- Passes the force of a vertical ball screw to the carriage of a robot's lift.
- Datum: the screw's axis, with y toward the rear.
- Carriage: flat steel back face at y = −119 mm; permanent joint.
- Nut: body Ø40, flange Ø62 resting on top, six M6 screws 25.5 mm from the axis, at 0° and ±45° on the left and right. Its seat must be square to the guides.
- On the way the part passes through a slot 80 mm wide in a fixed plate, from y = −81 to −66 mm. At each end of travel a rubber buffer with an M6 stud, mounted on this part, meets that slot's end.
- Inductive limit switches look at its side from x = 36 mm at y = −41 mm; their range is 4 mm.
- Load: 1.2 kN steady, 3.6 kN rated, 7 kN peak, up or down.
- One per lift, 60 a year.

The bracket is a cantilever 119 mm long, so bending at the carriage sets its thickness. At 68 × 20 mm the root has a section modulus of 4530 mm³. The 7 kN peak gives 184 MPa there and the rated 3.6 kN gives 95 MPa. S235 carries that, with a modest margin at the peak. A 15 mm plate would see 327 MPa and yield.

The width of 68 mm leaves 6 mm each side in the slot and puts the edge 2 mm from the limit switches, half their range.

I laser-cut the plate and weld it to the carriage. Only then are the Ø40 bore and a Ø64 seat, 1 mm deep, milled square to the guide seats, because welding would tilt a seat made earlier. The six M6 threads follow in the same set-up. One more M6 thread goes right through at y = −73.5 mm, the middle of the fixed plate's thickness. It takes both buffers, one from above and one from below. The free end is rounded with 15 mm corners.

The part in build123d (millimetres):

```python
"""Nut bracket. The nut's seat and bore are milled after welding."""

import math
from build123d import *

TOWER_T = 15
RAIL_Y = 160
RAIL_SEAT = 1
BLOCK_H = 40
TOWER_BACK = RAIL_Y - RAIL_SEAT + TOWER_T
CARRIAGE_T = 12
CARRIAGE_Y = RAIL_Y - BLOCK_H + RAIL_SEAT - CARRIAGE_T
BRACKET_T = 20
BRACKET_X = 34
NUT_SEAT = 1
BUFFER_Y = TOWER_BACK - TOWER_T / 2
SCREW_Y = 240
NUT_BOLTS = [(s * 25.5 * math.cos(math.radians(a)), 25.5 * math.sin(math.radians(a))) for s in (-1, 1) for a in (-45, 0, 45)]  # DIN 69051 flange
UP = (0, 0, 1)
CUT = Mode.SUBTRACT


def spots(points, level, way=UP):
    """Places on a face that looks along way and lies at that level; the points give the two other coordinates."""
    k = [abs(v) for v in way].index(1)
    return [Location(Plane((*p[:k], level, *p[k:]), z_dir=way)) for p in points]


def outline(points, plane=Plane.XY):
    """A closed outline; a third number rounds its corner."""
    with BuildSketch(plane) as sketch:
        Polygon(*[p[:2] for p in points], align=None)
        for x, y, r in (p for p in points if len(p) > 2):
            fillet(sketch.vertices().sort_by_distance((x, y, 0))[0], r)
    return sketch.sketch


def section(points):
    """A half section (r, z) for revolving about z; a third number chamfers its corner."""
    corners = []
    for before, p, after in zip(points[-1:] + points[:-1], points, points[1:] + points[:1]):
        if len(p) == 2:
            corners.append(p)
            continue
        for q in (before, after):
            f = p[2] / math.dist(p[:2], q[:2])
            corners.append((p[0] + (q[0] - p[0]) * f, p[1] + (q[1] - p[1]) * f))
    return outline(corners, Plane.XZ)


def turn(points, mode=Mode.ADD):
    revolve(section(points), Axis.Z, mode=mode)


def slab(points, level, thickness, way=UP, mode=Mode.ADD):
    """An outline, given as for spots(), extruded along way."""
    plane = {0: Plane.YZ.offset(level), 1: Plane.XZ.offset(-level), 2: Plane.XY.offset(level)}[[abs(v) for v in way].index(1)]
    extrude(outline(points, plane), amount=thickness, dir=way, mode=mode)


def mirrored(half):
    return half + [(-p[0], *p[1:]) for p in reversed(half)]


def hole(places, steps):
    with BuildPart() as cutter:
        turn([(0, 0), *steps])
    with Locations(*places):
        add(cutter.part, mode=CUT)


def drill(places, d, depth):
    hole(places, [(d / 2, 0), (d / 2, -depth), (0, -depth)])


with BuildPart() as plate:
    slab(mirrored([(BRACKET_X, CARRIAGE_Y + CARRIAGE_T - SCREW_Y), (BRACKET_X, 36, 15)]), 0, BRACKET_T)
    turn([(0, 0), (20, 0), (20, BRACKET_T - NUT_SEAT, 0.5), (32, BRACKET_T - NUT_SEAT), (32, BRACKET_T), (0, BRACKET_T)], CUT)
    drill(spots(NUT_BOLTS + [(0, BUFFER_Y - SCREW_Y)], BRACKET_T), 6, BRACKET_T)

result = plate.part
```
